- Holds two equal motor joints whose axes cross at right angles: the base and shoulder joints of a robot arm.
- Datum: the crossing point, z up. The shoulder joint seats at x = 10 with its output toward −x. The base joint seats at z = −156 with its output down.
- Each joint is 110 mm across for 30 mm in front of its seat, and 88 mm across behind it. Its circuit board and plugs end 86 mm behind the seat.
- Each is held by twelve M4 screws on a 102 mm circle, the first 15° off the joint's zero, reaching 9 mm past the seat. A 3 mm pin on the same circle, at −z and at +x, reaches 3 mm past it.
- The neighbouring links start at x = −21 and z = −187, up to 120 mm across.
- Either brake may put in 242 N·m.
- Both boards and their leads must be reachable after assembly.
- 300 a year, in a clinic.

Two crossing barrels with a smooth skin between them are a natural casting. A welded or milled box would be heavier and need more set-ups. I use A356, sand cast round one core, and mill the two joint seats and the cover's seat.

Each barrel end is 120 mm across, within 1 mm of flush with the next link. A well of 111 mm clears the joint and leaves a wall of 4.5 mm to the outer skin. Under the shoulder's barrel, where the neck's hollow passes the well, only 3 mm is left. That strip is milled from thicker cast stock and holds no screw, but a core that sits 1 mm high would thin it to 2 mm, so it must be measured on the first castings. Behind the seat stands a full ring 15 mm deep, bored to 88 mm to centre the joint, with M4 threads 10 mm deep for the 9 mm that the screws reach.

The base joint's plugs end near z = −70 and the shoulder joint's body at z = −44. Beyond x = 25, the 26 mm between them is the room for the leads. From there back to x = −14 the ring behind the shoulder's seat, and the well's floor, reach down to z = −58.5 and leave about 12 mm above the plugs. Farther toward −x the neck's wall slopes down, and at x = −22 it leaves only about 1 mm above the plug of the base joint's motor. The leads leave their plugs sideways, so they have room, but that one plug can be pulled only with the joint out of the housing. A core that sits 1 mm low would close the gap, so it too must be measured on the first castings.

The side opposite the shoulder's output is cut off on a slanted plane, which opens the hollow beside both boards. Three M3 lugs there carry a cover.

CAD program (FreeCAD, mm):

```python
"""Shoulder housing."""

import math
import FreeCAD as App
import Part
from FreeCAD import Vector

LEAD_IN = 0.5
PITCH = {3: 0.5, 4: 0.7}
KEY_PIN = 3
KEY_PIN_DEPTH = 5

# One size of joint. z runs toward the output from the seat in the housing.
OUTER_D = 110
OUTER_PCD = 102
GEAR_LENGTH = 34
SPLINE_W = 10
PLATE = 5
BOLT = 4
BOLT_LENGTH = 35
STATOR_D = 76
RIM_HOLES = 12
BODY_D = STATOR_D + 12
WELL_D = OUTER_D + 1
Z_HEADS = PLATE + GEAR_LENGTH - SPLINE_W - 3
SINK = Z_HEADS + BOLT  # the seat lies so far inside the housing
SEAT_THREAD = BOLT_LENGTH - Z_HEADS + 1
SEAT_RING = SEAT_THREAD + 5

SHOULDER_ROWS = (
    (-20, -60, -20, 60, 60, 2), (-19.6, -60.4, -4, 60, 60, 2), (-19, -61, 30, 61, 60, 2), (-18.5, -62, 78, 62, 60, 2.1),
    (-18.5, -63.5, 120, 44, 59, 2.3), (-21, -66, 119, -5, 58, 2.4), (-34, -70, 104, -48, 57, 2.3), (-51, -80, 84, -82, 57, 2.2),
    (-55, -108, 67, -112, 58, 2), (-60, -140, 60, -142, 60, 2), (-60, -168, 60, -168, 60, 2), (-60, -186, 60, -186, 60, 2))
CAST_WALL = 4.5
CAST_FILLET = 3
PAD_SUNK = 1.5  # the pads of a lid locate it in counterbores
LID_BOLT = 3
LID_BOLT_IN = 7
LID_PAD = 6.5
LUG = 12
LUG_DEPTH = 13
LID = ((48, 61), (75, -99))

ORIGIN, Y, Z = Vector(0, 0, 0), Vector(0, 1, 0), Vector(0, 0, 1)


def faired(rows, u):
    """The section at u (0 to 1) on the cubic B-spline that the rows steer."""
    spans = len(rows) - 3
    k, t = min(int(u * spans), spans - 1), u * spans
    knots = [0] * 3 + list(range(spans + 1)) + [spans] * 3
    near = list(rows[k:k + 4])
    for level in (1, 2, 3):
        for i in range(3, level - 1, -1):
            a = (t - knots[k + i]) / (knots[k + i + 4 - level] - knots[k + i])
            near[i] = [p + a * (q - p) for p, q in zip(near[i - 1], near[i])]
    return near[3]


def spline(points, turns, slope):
    """The cubic spline through points at even parameters, which leaves with the slope and ends with its opposite."""
    last = len(points) - 1
    reach = slope * ((turns[1] - turns[0]) / 3)
    poles = [points[0], points[0] + reach, *points[1:-1], points[-1] + reach, points[-1]]
    for _ in range(40):
        for k in range(1, last):
            before = 1 / 4 if k == 1 else 1 / 6
            after = 1 / 4 if k == last - 1 else 1 / 6
            poles[k + 1] = (points[k] - poles[k] * before - poles[k + 2] * after) / (1 - before - after)
    curve = Part.BSplineCurve()
    curve.buildFromPolesMultsKnots(poles, [4] + [1] * (last - 1) + [4], turns, False, 3)
    return curve.toShape()


def half_section(rows, u, wall=0.0):
    """Half the skin's outline at u, or that of the room inside a wall, which runs past both open ends."""
    x0, z0, x1, z1, half, full = faired(rows, u)
    ends = [Vector(x0, 0, z0), Vector(x1, 0, z1)]
    across = (ends[1] - ends[0]).normalize()
    before, after = faired(rows, max(u - 0.02, 0)), faired(rows, min(u + 0.02, 1))
    runs = [Vector(after[i] - before[i], 0, after[i + 1] - before[i + 1]) for i in (0, 2)]
    ahead = across.cross(Y)
    hand = math.copysign(1, ahead.dot(runs[0] + runs[1]))
    for k, side in enumerate((1, -1)):
        run = Vector(runs[k]).normalize()
        normal = Vector(0, hand, 0).cross(run + ahead * (hand * 0.5)).normalize()
        ends[k] = ends[k] + (across if u in (0, 1) else normal) * (side * wall)
        ends[k] = ends[k] + ahead * (hand * (wall / 3) * ((u == 1) - (u == 0)))
    middle, long, wide = (ends[0] + ends[1]) / 2, (ends[1] - ends[0]) / 2, Vector(0, half - wall, 0)
    turns = [math.pi * k / 10 for k in range(11)]
    points = [middle + (long * math.cos(t) + wide * math.sin(t)) / (abs(math.cos(t)) ** full + abs(math.sin(t)) ** full) ** (1 / full) for t in turns]
    return spline(points, turns, wide)


def skin(rows, wall=0.0):
    """The outer body of a link, or the room inside its wall: one side is lofted, mirrored and closed."""
    count = 2 * len(rows)
    sections = [half_section(rows, k / count, wall) for k in range(count + 1)]
    side = Part.makeLoft([Part.Wire([edge]) for edge in sections], False, False, False, 8).Faces[0]
    ends = [Part.Face(Part.Wire([edge, edge.mirror(ORIGIN, Y)])) for edge in (sections[0], sections[-1])]
    shell = Part.makeCompound([side, side.mirror(ORIGIN, Y), *ends])
    shell.sewShape()
    return Part.makeSolid(shell.Shells[0])


def at(x, y, z=0.0, turn=0.0):
    return App.Placement(Vector(x, y, z), App.Rotation(Z, turn))


def circle_of(pcd, count, start=0.0):
    """Places on a bolt circle."""
    return [at(0, 0, 0, start + 360 * k / count) * at(pcd / 2, 0) for k in range(count)]


def profile(*corners):
    """The half section of a turned piece, from its corners (diameter, z) or (diameter, z, chamfer)."""
    spots, points = [Vector(c[0] / 2, 0, c[1]) for c in corners], []
    for k, (corner, spot) in enumerate(zip(corners, spots)):
        beside = (spots[k - 1], spots[(k + 1) % len(spots)])
        points += [spot + (other - spot).normalize() * corner[2] for other in beside] if len(corner) > 2 else [spot]
    return Part.Face(Part.makePolygon(points + [points[0]]))


def drill(body, places, d, depth):
    """A hole down from each place."""
    holes = []
    for place in places:
        hole = Part.makeCylinder(d / 2, depth, Vector(0, 0, -depth))
        hole.Placement = place
        holes.append(hole)
    return body.cut(Part.makeCompound(holes))


def tap(body, places, size, depth):
    """A blind thread down from each place, with the tap drill three pitches deeper."""
    body = drill(body, places, size, depth)
    return drill(body, places, size - PITCH[size], depth + 3 * PITCH[size])


def seats(rows):
    """Where a housing carries its two joints: the one in the barrel, the one in the neck."""
    return (App.Placement(Vector(rows[0][0] + SINK, 0, 0), App.Rotation(Y, -90)),
            App.Placement(Vector(0, 0, rows[-1][1] + SINK), App.Rotation(Y, 180)))


def lid_plane():
    """The lid's seat: x runs from its crown to its tip, z outward."""
    (x0, z0), (x1, z1) = LID
    along = Vector(x1 - x0, 0, z1 - z0).normalize()
    outward = Vector(along.z, 0, -along.x) * math.copysign(1, along.z * x0)
    return App.Placement(Vector(x0, 0, z0), App.Rotation(along, outward.cross(along), outward, "ZXY"))


def lid_reach():
    """A box that holds the lid and nothing else of its link."""
    box = Part.makeBox(math.dist(*LID) + 40, 160, 100, Vector(-20, -80, 0))
    box.Placement = lid_plane()
    return box


def lid_bolts(body):
    """One at the crown, and a pair at two thirds of the way to the tip."""
    plane = lid_plane()
    seat = Part.makePlane(math.dist(*LID) + 40, 160, Vector(-20, -80, 0))
    seat.Placement = plane
    rim = body.common(seat)
    # the rim's halves meet at its crown and its tip
    along = [plane.inverse().multVec(v.Point).x for v in rim.Vertexes]
    low, high = min(along), max(along)
    x = round(low + 0.66 * (high - low))
    line = Part.makeLine(plane.multVec(Vector(x, -100, 0)), plane.multVec(Vector(x, 100, 0)))
    y = round(line.common(body).Length / 2 - LID_BOLT_IN - 0.5)
    # each is turned toward the wall beside it
    return [plane * at(round(low + LID_BOLT_IN), 0, 0, 180), plane * at(x, -y, 0, -90), plane * at(x, y, 0, 90)]


def blend(room, *spot):
    """Rounds the corner between the cast wall and the boss whose inner face lies at that spot."""
    vertex = Part.Vertex(Vector(*spot))
    planes = [f for f in room.Faces if isinstance(f.Surface, Part.Plane)]
    face = min(planes, key=lambda f: f.distToShape(vertex)[0])
    edges = [e for e in face.OuterWire.Edges if isinstance(e.Curve, Part.BSplineCurve)]
    return room.makeFillet(CAST_FILLET, edges)


def barrel_boss(room, radius, x, length):
    """The full ring in a barrel, with square shoulders toward the limb so that no wedge of sand is left."""
    r = radius - 1.5
    side = 1.2 * radius
    low, high = (0.3 - 1.075) * radius, (0.3 + 1.075) * radius
    y = math.sqrt(r ** 2 - low ** 2)
    arc = Part.Arc(Vector(x, -y, low), Vector(x, 0, -r), Vector(x, y, low)).toShape()
    shoulders = Part.makePolygon([
        Vector(x, y, low), Vector(x, side, low), Vector(x, side, high),
        Vector(x, -side, high), Vector(x, -side, low), Vector(x, -y, low)])
    boss = Part.Face(Part.Wire([arc, *shoulders.Edges])).extrude(Vector(length, 0, 0))
    return blend(room.cut(boss), x + length, 0, 0)


def housing_room(rows, bolts):
    ring = SINK + SEAT_RING + 5
    room = skin(rows, CAST_WALL)
    room = barrel_boss(room, rows[0][4], rows[0][0] - 5, ring)
    room = room.cut(Part.makeCylinder(rows[-1][4] + 30, ring, Vector(0, 0, rows[-1][1] - 5)))
    room = blend(room, 0, 0, rows[-1][1] - 5 + ring)
    return drill(room, [place * at(0, 0, 4) for place in bolts], LUG, LUG_DEPTH + 4)


def make_housing(rows):
    """A two-joint housing: the neck points down, the lid to +x."""
    body = skin(rows)
    bolts = lid_bolts(body)
    housing = body.cut(housing_room(rows, bolts))

    housing = housing.cut(lid_reach())
    housing = tap(housing, bolts, LID_BOLT, 8)
    housing = drill(housing, bolts, LID_PAD + 0.2, PAD_SUNK)

    for seat in seats(rows):
        bore = profile((0, SINK + 1), (WELL_D, SINK + 1), (WELL_D, 0), (BODY_D, 0, LEAD_IN), (BODY_D, -SEAT_RING - 1), (0, -SEAT_RING - 1))
        bore = bore.revolve(ORIGIN, Z, 360)
        bore.Placement = seat
        housing = housing.cut(bore)
        # through the gear's outer ring into the housing
        housing = tap(housing, [seat * place for place in circle_of(OUTER_PCD, RIM_HOLES, 180 / RIM_HOLES)], BOLT, SEAT_THREAD)
        housing = drill(housing, [seat * place for place in circle_of(OUTER_PCD, 1, 180)], KEY_PIN, KEY_PIN_DEPTH)
    return housing


result = make_housing(SHOULDER_ROWS)
Part.show(result)
```
